We need the push rod between the drive and the gate of a high vacuum valve. Heights count from the axis of the pin that joins it to the gate.

At the bottom it straddles a tongue 8.8 mm thick whose top is at 8 mm. The Ø7.96 pin has 19.1 mm between head and clip. On both sides of the tongue the gate's plates rise to 8.5 mm below the pin's axis as the valve shuts.

At the top it is welded into a ring with a Ø22 bore, which starts at 150.2 mm and is 7 mm thick. A drive nut's barrel, Ø19.8, comes down inside to 141.2 mm. The Ø16 spindle below it reaches 63.2 mm when the valve is open.

On the way the rod slides through a Ø25 hole without touching. Outside it is vacuum, inside it is air. The drive pushes with up to 8.2 kN; the pull on opening is lighter. 600 a year.

A Ø23 bar of 304 passes the Ø25 hole with 1 mm all round. It is turned and bored, then milled at the fork.

The Ø17 bore is 96 mm deep and ends 3 mm below the spindle's lowest reach. About 50 mm of solid metal remains between it and the fork, so air and vacuum stay apart. The top 16 mm is opened to Ø20 for the nut. There the wall carries 8,200 / 101 mm² = 81 MPa.

The Ø21.95 neck enters the ring, and a shoulder 0.5 mm wide takes the thrust. Alone it would see 232 MPa, so the weld has to carry part.

The fork is 19 mm across its flats with a 9.2 mm gap. Each 4.9 mm cheek bears 105 MPa on the pin. Only 3 mm of metal lies below the eye, because that side takes only the lighter pull and the fork must stay clear of the gate's plates, by 1.5 mm when shut.

CAD program (build123d, mm):

```python
"""Stem. Z = 0 is the fork's lower end, 7 mm below the pin's axis."""

from build123d import *

FLANGE_Z = 209
PORT_Z = 52
BONNET_T = 8
BONNET_Z = FLANGE_Z + 2 * BONNET_T
RAISED = 29  # above the port's axis
GATE_Z = PORT_Z + RAISED
LIFT = 73
CARRIER_T = 8.8
EYE_AT = 54
EYE_D = 8
HOUSING_H = 119
CAP_Z, CAP_T = BONNET_Z + HOUSING_H, 10.5
BUSH_L = 6
BUSH_SEAT = BUSH_L + 0.3
THRUST_WASHER = 1
NEEDLE = (2, 4.8)
THRUST_H = 2 * THRUST_WASHER + NEEDLE[0]
THRUST_AT = CAP_T - BUSH_SEAT
COLLAR_T = 4
COLLAR_Z = CAP_Z + THRUST_AT - THRUST_H
NUT_L = 16
NUT_T = 4
OPEN_Z = COLLAR_Z - COLLAR_T - NUT_T  # open, the nut locks on the collar and no bearing takes that thrust
NUT_Z = OPEN_Z - LIFT + RAISED
HEAD_T = 7
HEAD_BORE = 22
STEM_D, STEM_SOCKET, STEM_BORE, STEM_DEPTH = 23, 20, 17, 96
STEM_NECK, STEM_SEAT = HEAD_BORE - 0.05, HEAD_T - 1
FORK_T, FORK_GAP, FORK_L, FORK_EYE = 19, CARRIER_T + 0.4, 17, 7
FORK_Z = GATE_Z + EYE_AT - FORK_EYE
STEM_L = NUT_Z - HEAD_T + STEM_SEAT - FORK_Z
UP = (Align.CENTER, Align.CENTER, Align.MIN)


def ring(outside, inside, height, z=0):
    with BuildPart() as p:
        with BuildSketch(Plane.XY.offset(z)):
            Circle(outside / 2)
            if inside:
                Circle(inside / 2, mode=Mode.SUBTRACT)
        extrude(amount=height)
    return p.part


def rod(d, height, z=0):
    return ring(d, 0, height, z)


with BuildPart() as p:
    add(rod(STEM_D, STEM_L - STEM_SEAT))
    add(rod(STEM_NECK, STEM_L))
    add(rod(STEM_SOCKET, -NUT_L, STEM_L), mode=Mode.SUBTRACT)
    add(rod(STEM_BORE, -STEM_DEPTH, STEM_L), mode=Mode.SUBTRACT)  # room for the spindle
    Box(STEM_D, FORK_GAP, FORK_L, align=UP, mode=Mode.SUBTRACT)
    with GridLocations(0, FORK_T + STEM_D, 1, 2):
        Box(STEM_D, STEM_D, FORK_L, align=UP, mode=Mode.SUBTRACT)
    with Locations(Location((0, 0, FORK_EYE), (90, 0, 0))):
        Hole(EYE_D / 2)

result = p.part
```
